Neighbouring coils of an oil-filled transformer stand only 16 mm apart, with 10 kV between their outer windings and impulses of 75 kV to withstand, so a screen has to divide the oil between them; there are two such gaps in each transformer and 400 in a year. The coils are 394 across and 480 high, on limbs 410 apart, and the core's window is 560 high from yoke to yoke. Steel tie rods 16 in diameter stand in the same plane, 148 in front of the core's middle and 148 behind it, and oil must still rise past both coils to cool them.

One open oil gap of 16 mm could be bridged by fibres or a chain of bubbles. A solid sheet in the middle breaks that path, and pressboard is the usual choice, since it soaks up oil and insulates with it.

The sheet is 3 thick, which leaves 6.5 mm of oil on each side for cooling.

It is 560 high, so it stands on the lower yoke and ends at the upper one. That carries it 40 past each end of the coils, where a discharge would otherwise creep round.

It is 240 wide. The coils are round, so the gap opens quickly: at the sheet's edges they are already more than 80 apart and need no screen. The edges also stay 20 clear of the tie rods.

It is a plain rectangle without holes, cut with a die in one stroke.

The part in OpenSCAD (millimetres):

```openscad
// Phase barrier.

$fn = 96;

WINDOW_H = 560;
PHASE_BARRIER = [3, 240];

wide = PHASE_BARRIER[1];
high = WINDOW_H;
thick = PHASE_BARRIER[0];

translate([-wide / 2, -high / 2, 0])
    cube([wide, high, thick]);
```
